On smooth floors a pointed foot twists under the robot. We want a foot that stands on a broad edge instead, at least 25 mm wide and parallel to the knee axis.

Datum is the middle of the root face, which meets the shin. With the thigh level and the shin upright, that point is 38 mm out from the joint that lifts the leg. The servo there carries 1.8 N from the ground, so contact nearer the body saves torque. The knee servo can load the edge with 2.7 N.

The root receives a permanent ABS closing plate that holds the screws: 27.4 × 15.8 mm outside, 2.2 mm thick, edges bevelled by 14°, standing 0.2 mm proud. Its two 6 mm bosses lie 11 mm apart along the width and reach 9 mm in from the outer face. 5,000 a year; the foot should weigh little.

To bring the contact inward, the foot curves toward the body as it goes down. Its toe lies about 15 mm off the root's middle and 35 mm below it. The lift servo's lever falls from 38 to about 23 mm, and its load from 0.07 to 0.04 N·m.

The edge is about 26 mm wide between its rounded ends. The toe is rounded at 1.8 mm, so that it rolls over small steps in the floor.

It is a hollow ABS moulding, which keeps it light and lets the plate be welded in by ultrasound. A straight core would run into the curved back, so the hollow slants by 12° and the mould opens along that slant. The back keeps a 2.2 mm wall. The concave inner face cannot release that way and takes one slide.

The mouth repeats the plate's 14° bevel and ends in a 0.8 mm ledge, 2 mm deep, which carries the weld and leaves the plate 0.2 mm proud.

The part in FreeCAD (millimetres):

```python
"""Wedge. The origin is the middle of the root face; down is -x, and the outer face, away from the body, is at +z."""

import math
import FreeCAD as App
import Part
from FreeCAD import Vector

DRAFT = 0.7  # on long faces along a mould's pull
FOOT_EDGE_R, FOOT_ROOT_R = 1.7, 3.2
CLAW_L = 51.2
WEDGE_W, WEDGE_TOE_R = 30.8, 1.8
WEDGE_OUTER = [(0.2, 10.2), (-20, 2.2), (-35.4, -15)]
WEDGE_INNER = [(0.2, -9.8), (-15, -10.9), (-32.4, -17.4)]
FOOT_WALL = 2.2
WEDGE_CORE_SLANT = 12
PLATE_W = 27.5
PLATE_H = 15.9
PLATE_R = 3.2
PLATE_T = 2.2
PLATE_BEVEL = 14
LEDGE, PLATE_PROUD = 0.8, 0.2  # it is welded onto a ledge and stands proud, so the foot screws clamp only plate and shin


def tan(degrees):
    return math.tan(math.radians(degrees))


def border(faces):
    """The edges round a patch of faces."""
    edges = [edge for face in faces for edge in face.Edges]
    return [edge for edge in edges if sum(edge.isSame(other) for other in edges) == 1]


def is_upright(face):
    u0, u1, v0, v1 = face.ParameterRange
    return abs(face.normalAt((u0 + u1) / 2, (v0 + v1) / 2).z) < 0.01


def rounded_foot(plan, side, radius):
    """The solid common to a plan and a side profile, rounded along its flanks."""
    foot = plan.common(side).removeSplitter().Solids[0]
    return foot.makeFillet(radius, border([f for f in foot.Faces if is_upright(f)]))


def between_arcs(first, second):
    """The face between two arcs, each through three points, at the -y end of the side profile."""
    a = [Vector(x, -CLAW_L, z) for x, z in first]
    b = [Vector(x, -CLAW_L, z) for x, z in second]
    return Part.Face(Part.Wire([
        Part.Arc(a[0], a[1], a[2]).toShape(),
        Part.LineSegment(a[2], b[2]).toShape(),
        Part.Arc(b[2], b[1], b[0]).toShape(),
        Part.LineSegment(b[0], a[0]).toShape(),
    ]))


def plate_outline(inset, x, sink=0):
    y, z, r = PLATE_W / 2 - inset, PLATE_H / 2 - inset, PLATE_R - inset
    a, b, m = y - r, z - r, r * math.sqrt(0.5)
    p = [Vector(x, u, v - sink) for u, v in (
        (y, -b), (y, b), (a + m, b + m),
        (a, z), (-a, z), (-a - m, b + m),
        (-y, b), (-y, -b), (-a - m, -b - m),
        (-a, -z), (a, -z), (a + m, -b - m),
    )]
    edges = []
    for i in (0, 3, 6, 9):
        edges.append(Part.LineSegment(p[i], p[i + 1]).toShape())
        edges.append(Part.Arc(p[i + 1], p[i + 2], p[(i + 3) % 12]).toShape())
    return Part.Wire(edges)


def wedge_room():
    """The foot plate's seat, and behind its ledge the way of the mould's core, kept a wall's thickness inside the back."""
    seat = PLATE_T - PLATE_PROUD
    inset = seat * tan(PLATE_BEVEL)
    core = Part.makeLoft([
        plate_outline(inset + LEDGE, -seat),
        plate_outline(inset + LEDGE + CLAW_L * tan(DRAFT), -seat - CLAW_L, CLAW_L * tan(WEDGE_CORE_SLANT)),
    ], True, True)
    back = Part.Circle(*[Vector(x, 0, z) for x, z in WEDGE_OUTER])
    inside = Part.makeCylinder(back.Radius - FOOT_WALL, 2 * WEDGE_W,
                               back.Center - Vector(0, WEDGE_W, 0), Vector(0, 1, 0))
    plate = Part.makeLoft([plate_outline(inset, -seat), plate_outline(-inset, seat)], True, True)
    return core.common(inside).fuse(plate).removeSplitter()


side = between_arcs(WEDGE_OUTER, WEDGE_INNER).extrude(Vector(0, 2 * CLAW_L, 0))
toe = [e for e in side.Edges if abs(e.CenterOfMass.y) < 0.01 and e.CenterOfMass.x < -30]
side = side.makeFillet(WEDGE_TOE_R, toe)

root_y = WEDGE_W / 2
tip_y = root_y - CLAW_L * tan(DRAFT)
plan = Part.Face(Part.makePolygon([
    Vector(0, -root_y, -CLAW_L),
    Vector(0, root_y, -CLAW_L),
    Vector(-CLAW_L, tip_y, -CLAW_L),
    Vector(-CLAW_L, -tip_y, -CLAW_L),
    Vector(0, -root_y, -CLAW_L),
])).extrude(Vector(0, 0, 2 * CLAW_L))
root = [e for e in plan.Edges if abs(e.CenterOfMass.z) < 0.01 and e.CenterOfMass.x > -0.01]
plan = plan.makeFillet(FOOT_ROOT_R, root)

wedge = rounded_foot(plan, side, FOOT_EDGE_R).cut(wedge_room())

result = wedge.removeSplitter()
Part.show(result)
```
